- Joins a servo motor and a strain-wave reducer in the base of a robot arm and holds both in the casting. 40 a year.
- Datum: the motor's mounting face, z 0, on the common axis.
- Motor below: pilot 50 mm, 3 mm high; four M5 on a 70 mm circle. Its shaft carries the reducer's wave generator, so both must run true.
- Reducer above, on a face at z 10: spigot 56 mm, 2 mm long; flange 93 mm; six M5 on an 82 mm circle. An O-ring in its face, in a groove from 58.4 to 62.6 mm across, seals on the face at z 10, which must be plain there.
- Casting: bore 108 mm, 8 mm deep, with a shoulder at z 0 that is open inside 84 mm; eight M4 threads on a 97 mm circle.
- The space above the motor holds grease, which must not run out past the pilot.
- Load: 56 N m peak about the axis. The arm also hangs on this part: stretched out, about 9.5 kg centred 0.26 m from the axis, and 3 kg of payload at 0.4 m.

True running between motor and reducer settles the process. The 50 mm pilot bore and the 56 mm recess, 2.5 mm deep, are turned in one chucking from 6061-T6 bar. The bolt circles are milled afterwards.

The ring is 10 mm thick. That gives M5 threads up to two diameters in aluminium, and they run right through for motor and reducer alike. Outside it measures 107.84 mm, so it drops into the 108 mm bore.

The eight M4 screws stand on a circle that the reducer's 93 mm flange partly covers. Their heads must therefore vanish: the counterbores are 4.5 mm deep for heads of 4 mm. At 56 N m each of these screws sees 56 / (8 x 0.0485), about 144 N sideways. The stretched arm tilts the ring by 9.81 x (9.5 x 0.26 + 3 x 0.4), about 36 N m, and pulls the worst-placed screw with 4 x 36 / (8 x 0.097), about 186 N. Friction of 0.15 needs 144 / 0.15 = 960 N of clamping force per screw, with the pull about 1150 N; an M4 of class 8.8 gives some 4 kN.

A 1.4 mm bevel at the motor's end of the pilot bore holds a 1 mm O-ring, which keeps the grease in at the motor. At the other face the reducer's own O-ring does so; it lies inside the motor's M5 threads, which begin at 65 mm across and are open at z 10.

The part in build123d (millimetres):

```python
"""Motor adapter."""

from math import cos, radians, sin
from build123d import *

ADD = Mode.ADD
CUT = Mode.SUBTRACT
CENTRE = [(0, 0)]
CLEARANCE = {3: 3.4, 4: 4.5, 5: 5.5, 6: 6.6, 8: 9}  # ISO 273 medium
COUNTERBORE = {3: 6, 4: 8, 5: 9.5, 6: 11, 8: 14.5}  # for ISO 4762 heads
LEAD_IN = 0.5
WAYS = {"+x": (1, 0, 0), "-x": (-1, 0, 0), "+y": (0, 1, 0), "-y": (0, -1, 0), "+z": (0, 0, 1), "-z": (0, 0, -1)}


def level(axis, at):
    """The sketch plane across an axis; its two coordinates are the other two, in the order x, y, z."""
    return {"x": Plane.YZ.offset(at), "y": Plane.XZ.offset(-at), "z": Plane.XY.offset(at)}[axis]


def polar(radius, angle, about=(0, 0)):
    return (about[0] + radius * cos(radians(angle)), about[1] + radius * sin(radians(angle)))


def circle_of(count, diameter, start=0, about=(0, 0)):
    return [polar(diameter / 2, start + k * 360 / count, about) for k in range(count)]


def outline(points):
    """A polygon; a third number rounds that corner."""
    with BuildSketch() as sketch:
        Polygon(*[p[:2] for p in points], align=None)
        for p in points:
            if len(p) > 2:
                fillet(sketch.vertices().sort_by_distance((p[0], p[1], 0))[0], p[2])
    return sketch.sketch


def discs(diameter, spots=CENTRE):
    with BuildSketch() as sketch:
        with Locations(*spots):
            Circle(diameter / 2)
    return sketch.sketch


def prism(sketch, start, end, axis="z", mode=ADD, taper=0):
    """Extrudes a sketch along an axis, from one coordinate to another."""
    extrude(level(axis, start) * sketch, abs(end - start), dir=WAYS[("+" if end > start else "-") + axis], taper=taper, mode=mode)


def drum(diameter, start, end, spots=CENTRE, axis="z", mode=ADD):
    prism(discs(diameter, spots), start, end, axis, mode)


def holes(diameter, start, end, spots=CENTRE, axis="z"):
    drum(diameter, start, end, spots, axis, CUT)


def turned(profile, spot=(0, 0), mode=ADD):
    """Revolves (radius, z) points about an upright axis."""
    revolve(Plane((*spot, 0), x_dir=(1, 0, 0), z_dir=(0, -1, 0)) * outline(profile), Axis((*spot, 0), (0, 0, 1)), mode=mode)


def counterbored(m, face, seat, far, spots=CENTRE, axis="z"):
    holes(COUNTERBORE[m], face, seat, spots, axis)
    holes(CLEARANCE[m], seat, far, spots, axis)


ADAPTER_Z = 158
J1_FACE_Z = 168
SERVO_FRAMES = {60: dict(corner=79, pilot=50, pilot_t=3, bolt=5, bolts=circle_of(4, 70, 45), flange=7, shaft=30, encoder=27),
                40: dict(corner=54, pilot=30, pilot_t=2.5, bolt=4, bolts=circle_of(2, 46, 45), flange=6, shaft=25, encoder=22)}
REDUCERS = {"J1": dict(size=20, flange=93, flange_t=10, bolts=circle_of(6, 82), bolt=5, body=72, length=36, output=58, cup=50, spigot=56, screws=circle_of(8, 32), screw=6, grams=(620, 270, 90)),
            "J2": dict(size=17, flange=79, flange_t=8, bolts=circle_of(6, 71), bolt=4, body=63, length=34, output=48, cup=43, spigot=50, screws=circle_of(6, 27), screw=5, grams=(430, 190, 60))}
PILOT_SEAL = 1.4  # a corner groove for a cord of 1, which keeps the grease of J1 from running out past its motor
ADAPTER_D = 108
ADAPTER_SCREWS = circle_of(8, 97, 22.5)


def adapter_profile():
    pilot, spigot, t = SERVO_FRAMES[60]["pilot"] / 2, REDUCERS["J1"]["spigot"] / 2, J1_FACE_Z - ADAPTER_Z
    rim = ADAPTER_D / 2 - 0.08
    return [(pilot + PILOT_SEAL, 0), (rim - LEAD_IN, 0), (rim, LEAD_IN), (rim, t - LEAD_IN), (rim - LEAD_IN, t), (spigot + LEAD_IN, t), (spigot, t - LEAD_IN), (spigot, t - 2.5), (pilot, t - 2.5), (pilot, PILOT_SEAL)]


t = J1_FACE_Z - ADAPTER_Z
with BuildPart() as part:
    turned(adapter_profile())
    holes(5, 0, t, SERVO_FRAMES[60]["bolts"] + REDUCERS["J1"]["bolts"])
    counterbored(4, t, t - 4.5, 0, ADAPTER_SCREWS)

result = part.part
```
